A pump motor sits in a sealed plastic box under water and sheds up to 25 W. This part closes the box's lid above it and leads the heat out.

Datum: the motor's flange face, z = 0, on the shaft's axis.

- Motor: 57 mm flange, spigot 25 x 2 mm, four M4 holes on a 38 mm circle, 8 mm shaft. Its screws also hold this part; a bonded seal under each head, 8.6 mm across, keeps the pool out of the screw's hole.
- Lid: 2.7 mm thick, its underside level with the flange; opening 46 mm. An O-ring of 49 x 2 mm lies in its top, in a groove 1.4 mm deep.
- A 3 mm lid peg, 1.5 mm high and 30 mm off the axis, takes the torque of 0.4 N m.
- Room across: 67 mm.
- Carries a lip seal, 8 x 22 x 7 mm.
- Centres a removable sleeve of 28.5 mm bore, whose foot, chamfered inside by 1 mm, comes down to z = 9.7.
- Flange at 60 °C or less in chlorinated water of 35 °C.

Heat decides the material: 25 W may cost only 25 K. Aluminium 6061 conducts well and takes the hard anodising that pool water calls for, which a die casting would not. Nearly every feature is round about one axis, so it is turned from bar, then drilled.

A foot of 45.7 mm reaches through the lid and lies on the flange in thermal paste, over about 970 mm² inside its chamfers. The foot is 2.8 mm deep and the lid 2.7, so the screws always seat metal on metal. The remaining 0.1 mm leaves the O-ring 1.5 mm of height, a squeeze of 25%. The 66 mm rim, 1.4 mm thick, covers the ring, and outside it takes the peg in a 3.5 mm hole. I expect the flange 10 to 17 K over the water, to be tested.

One bore holds the spigot's pilot, 25.1 mm, and the seal's 22 mm seat. The post outside it is 28.3 mm across and rises to z = 19.7, which overlaps the sleeve by 10 mm. Less the post's chamfer of 1.2 mm and the sleeve's of 1 mm, that leaves 7.8 mm of guidance, with 0.1 mm of play a side. Motor shaft and sleeve are thus centred by a single part.

The model, in build123d:

```python
"""Cooling plate. It closes the lid above the pump motor and leads the motor's heat to the pool; its foot lies on the motor's flange in thermal paste.
The flange's face, z = 0 in the brief, lies at PUMP_Z = 115.3 here; DOME_Z is the top of the plate's rim."""

import math
from build123d import *

FINE_DRAFT = 0.6
CUT = Mode.SUBTRACT
DOME_Z = 119.5
PUMP_Z = DOME_Z - 4.2
PUMP_HOLES = 38
PUMP_PILOT = 25
PUMP_SEAL_Z = 123
PUMP_SEAL_D = 22
GUIDE_Z = 135
GUIDE_D = 28.4
COOLER_D = 66
COOLER_FOOT = 45.7
COOLER_RIM = 1.4
COOLER_PEG = (0, -30)
COOLER_PEG_D = 3


def poly(points, r=0):
    """A polygon with all corners rounded by r; a point (x, y, radius) rounds its own corner."""
    corners = [tuple(p)[:2] for p in points]
    face = Face(Wire.make_polygon(corners))
    face = face if face.normal_at().Z > 0 else Face(Wire.make_polygon(corners[::-1]))
    for x, y, radius in (p for p in map(tuple, points) if len(p) > 2 and p[2]):
        face = face.fillet_2d(radius, [face.vertices().sort_by_distance((x, y))[0]])
    return face.fillet_2d(r, face.vertices()) if r else face


def ring(r, count, start=0):
    return [polar(r, start + k * 360 / count) for k in range(count)]


def polar(r, angle):
    return r * math.cos(math.radians(angle)), r * math.sin(math.radians(angle))


def level(z, x=0, y=0, turn=0):
    return Plane((x, y, z), x_dir=(*polar(1, turn), 0), z_dir=(0, 0, 1))


def pattern(solid, at, mode=Mode.ADD):
    copies = [plane.location * s for plane in (at if isinstance(at, list) else [at]) for s in solid.solids()]
    if mode != Mode.PRIVATE:
        add(copies, mode=mode)
    return copies[0] if len(copies) == 1 else copies


def spin(points, at=Plane.XY, mode=Mode.ADD):
    """Revolves an outline of (r, z) about the normal of each plane."""
    return pattern(revolve(Plane.XZ * poly(points), Axis.Z, mode=Mode.PRIVATE), at, mode)


def post(d, at, height, draft=FINE_DRAFT, mode=Mode.ADD):
    """A round boss, d across at its root."""
    return spin([(0, 0), (d / 2, 0), (d / 2 - lean(height, draft), height), (0, height)], at, mode)


def bore(d, at, depth, draft=0):
    """A hole, d across at its mouth."""
    return post(d, at, depth, draft, CUT)


def lean(height, draft=FINE_DRAFT):
    return abs(height) * math.tan(math.radians(draft))


def cooler_holes():
    """Places and diameters of the cooling plate's holes: the motor's four screws, and the lid's peg."""
    return [*((p, 4.5) for p in ring(PUMP_HOLES / 2, 4, 45)), (COOLER_PEG, COOLER_PEG_D + 0.5)]


def cooler_outside():
    """The cooling plate's outside (r, z): foot, rim, and the post on which the removable sleeve is centred."""
    foot, rim, guide, under = COOLER_FOOT / 2, COOLER_D / 2, GUIDE_D / 2 - 0.05, DOME_Z - COOLER_RIM
    return [(foot - 0.5, PUMP_Z), (foot, PUMP_Z + 0.5), (foot, under, 0.4), (rim, under), (rim, DOME_Z - 0.4), (rim - 0.4, DOME_Z),
            (guide, DOME_Z, 0.4), (guide, GUIDE_Z - 1.2), (guide - 1.2, GUIDE_Z)]


def cooler_inside():
    """Its bore (r, z) from the top: the lip seal's seat, and the pilot in which the motor's spigot centres the shaft."""
    seal, pilot, neck = PUMP_SEAL_D / 2, PUMP_PILOT / 2 + 0.05, 9.5
    return [(seal + 0.5, GUIDE_Z), (seal, GUIDE_Z - 1.5), (seal, PUMP_SEAL_Z), (neck, PUMP_SEAL_Z),
            (neck, PUMP_Z + 2.3), (pilot, PUMP_Z + 2.3), (pilot, PUMP_Z + 0.5), (pilot + 0.5, PUMP_Z)]


with BuildPart() as plate:
    spin([*cooler_outside(), *cooler_inside()])
    for p, d in cooler_holes():
        bore(d, level(DOME_Z, *p), PUMP_Z - DOME_Z)

result = plate.part
```
